Behind a cross frame of an underwater vehicle, a level thruster is held at 45 degrees to the centre line and pushes 50 N either way; two mounts per vehicle make 80 a year. Measured from the vehicle's centre line and the frame's rear face, the middle of the thruster's mouth lies 168 mm out and 67.5 mm aft, its tail points aft and inboard, and its flat foot, 50 mm from the shaft towards the frame, has four M3 threads on a 19 mm square, 22 mm behind the mouth. At the shaft's height the frame ends 124 mm out; it offers M4 clearance holes 103 and 115 mm out, 21 mm above and below the shaft; keep more than 90 mm from the centre line, and within 30 mm of the shaft's height, for cables.

Two faces at 45 degrees with screws square to each are awkward to mill but free in sintered nylon, which also needs no tool for 80 a year.

The mount is a solid wedge 52 mm high. Its frame face runs from 97 to 122 mm off the centre line.

The thrust line passes 98 mm from the wedge's inner edge, so 50 N makes 4.9 N m about it. The outer screws, 18 mm from that edge, then pull with at most 136 N each. Threads in nylon would wear, so the holes are 5 mm wide and 9.5 mm deep for M4 inserts.

The M3 screws clamp a web of 3.5 mm. Bores of 6.2 mm run through the wedge for their heads and the key, so the thruster is screwed to its mount first and then goes on the frame.

CAD program (build123d, mm):

```python
"""Rear mount, drawn in the thruster's frame: origin in the middle of its mouth, x towards the foot, y upright, z towards the tail."""

import math
from build123d import *

PLATE = 15
SIDES = (-1, 1)  # either side of the foot's middle
MID_FRAME_Y = 68
WAIST_X = 124
FOOT_R, FOOT_Z, FOOT_PITCH = 50, 22, 19  # four M3 holes on a 19 mm square
FOOT_HOLES = [(a * FOOT_PITCH / 2, b * FOOT_PITCH / 2) for a in SIDES for b in SIDES]
VECTOR_X = 168
VECTOR_Y = (-256, 143)
TOE = 45
MOUNT_H, MOUNT_X, MOUNT_SCREWS, MOUNT_WEB = 52, 97, [(x, z) for x in (103, 115) for z in (-21, 21)], 3.5
CLEAR = {2: 2.2, 2.5: 2.9, 3: 3.4, 4: 4.5, 5: 5.5, 8: 8.5}
CUT = Mode.SUBTRACT


def blend(before, corner, after, radius):
    """Start, middle and end of the arc that rounds a corner."""
    a, b = (before - corner).normalized(), (after - corner).normalized()
    half = math.radians(a.get_angle(b)) / 2
    reach = radius / math.tan(half)
    return corner + a * reach, corner + (a + b).normalized() * (radius / math.sin(half) - radius), corner + b * reach


def outline(corners, plane=Plane.XY):
    """A face through corners (u, v) or (u, v, radius)."""
    points = [Vector(c[0], c[1]) for c in corners]
    radii = [c[2] if len(c) > 2 else 0 for c in corners]
    turns = [blend(points[k - 1], p, points[(k + 1) % len(points)], r) if r else (p, p, p) for k, (p, r) in enumerate(zip(points, radii))]
    edges = []
    for k, (start, middle, end) in enumerate(turns):
        if (start - turns[k - 1][2]).length > 1e-6:
            edges.append(Edge.make_line(turns[k - 1][2], start))
        if radii[k]:
            edges.append(Edge.make_three_point_arc(start, middle, end))
    face = Face(Wire(edges))
    return plane * (face if face.normal_at().Z > 0 else -face)


def at(origin, way, across=None):
    """A place whose z points that way."""
    return Plane(origin, x_dir=across, z_dir=way).location


def bore(d, depth):
    """A flat-bottomed hole below its place."""
    return Solid.make_cylinder(d / 2, depth, Plane((0, 0, -depth)))


reach = VECTOR_Y[1] - MID_FRAME_Y - PLATE / 2

turn = math.radians(TOE)

def corner(outboard, toward):
    """From distances off the centre line and toward the frame to the thruster's x and z."""
    inward = VECTOR_X - outboard
    return inward * math.cos(turn) + toward * math.sin(turn), inward * math.sin(turn) - toward * math.cos(turn)

tail = FOOT_Z + 14
side = ((VECTOR_X - MOUNT_X - tail * math.sin(turn)) / math.cos(turn), tail)
heel = FOOT_Z - 15
with BuildPart() as mount:
    extrude(outline([(FOOT_R, heel), (FOOT_R, tail, 1), (*side, 3), corner(MOUNT_X, reach), corner(WAIST_X - 2, reach)], Plane.XZ), MOUNT_H / 2, both=True)
    for u, v in FOOT_HOLES:
        with Locations(at((FOOT_R + MOUNT_WEB, u, FOOT_Z + v), (-1, 0, 0))):
            Hole(CLEAR[3] / 2, MOUNT_WEB)
            add(bore(6.2, 60), mode=CUT)
    for x, z in MOUNT_SCREWS:
        u, v = corner(x, reach)
        with Locations(at((u, z, v), (math.sin(turn), 0, -math.cos(turn)))):
            add(bore(5, 9.5), mode=CUT)

result = mount.part
```
